A pool robot's large wheels and drive pinions turn on this bearing under water, without lubricant. Each of two wheels takes one at either end of its 24 mm hub, on a fixed axle of glass-filled polypropylene that narrows outward from 16 to 15.5 mm, at 30 rpm; each of two side frames takes one for the acetal hub of a drive pinion, which narrows from 16 mm at the bore's mouth to 15.8 mm at the bearing's far end, at 134 rpm. That makes six in a machine and 120,000 a year. All sit in 20.0 mm bores at least 7.8 mm deep, each with a notch at its mouth 2.6 mm wide, 1.4 mm beyond the bore and 2.1 mm deep. The pinion's place is the hardest, with up to 160 N radially at peak torque and half that at rated torque. Whatever turns or stands next to the bearing may rub on its end face, and the gap there is about 1.8 to 2 mm from the bore's mouth.

Six places with the same bore and shaft size call for one bush. Acetal hardly swells in water and runs without grease, and a worn bush is cheaper to change than a wheel or frame.

The bore is 16.25 mm, and the press fit closes it by up to about 0.08 mm. That leaves about 0.17 mm for moulding spread and grit where axle and hub are thickest, and up to 0.75 mm at the axle's thin end, so the wheel has some shake. With 8.2 mm of bearing length, 160 N gives 160/(16 × 8.2) = 1.22 MPa at 0.112 m/s, or 0.14 MPa m/s. Dry acetal on steel bears about 0.1 for long, so this is a duty for short peaks only; rated torque gives 0.07. The hub's taper puts the load on the flange end at first, and the pressure there is higher until the bore has worn to fit. The pinion's hub is acetal too, and like on like wears faster, so that pair needs a life test.

Outside it measures 20.08 mm for a light press fit, with a lead-in at the tip. A 1.5 mm flange takes the side thrust, and the neighbour that rubs on it keeps the bush from creeping out. A small key under the flange drops into the notch, so the bush can't turn in its bore if the press fit relaxes. The mould parts in the flange and needs no slides.

CAD program (FreeCAD, mm):

```python
"""Wheel bush."""

import FreeCAD as App
import Part
from FreeCAD import Vector

AXLE_D, BUSH_D, BUSH_L, BUSH_FLANGE = 16, 20, 7.5, 1.5
BUSH_KEY = (1.3, 1.2, 2)


def box(x0, x1, y0, y1, z0, z1):
    return Part.makeBox(abs(x1 - x0), abs(y1 - y0), abs(z1 - z0), Vector(min(x0, x1), min(y0, y1), min(z0, z1)))


def bush_key(diameter, play=0.0):
    """The key under a bush's flange, toward +x, or with `play` its notch."""
    high, half, long = (size + play for size in BUSH_KEY)
    return box(diameter / 2 - 0.8, diameter / 2 + high, -half, half, 0, -long)


bore = AXLE_D + 0.25
outside = BUSH_D
length = BUSH_L

r0, r1 = bore / 2, outside / 2 + 0.04
points = [
    (r0, 0.4 - length),
    (r0 + 0.4, -length),
    (r1 - 0.4, -length),
    (r1, 0.6 - length),
    (r1, 0),
    (r1 + 2, 0),
    (r1 + 2, BUSH_FLANGE),
    (r0 + 0.4, BUSH_FLANGE),
    (r0, BUSH_FLANGE - 0.4),
]
profile = Part.Face(Part.makePolygon([Vector(x, 0, z) for x, z in points + points[:1]]))
part = profile.revolve(Vector(0, 0, 0), Vector(0, 0, 1), 360)
part = part.fuse(bush_key(outside)).removeSplitter()

result = part
Part.show(result)
```
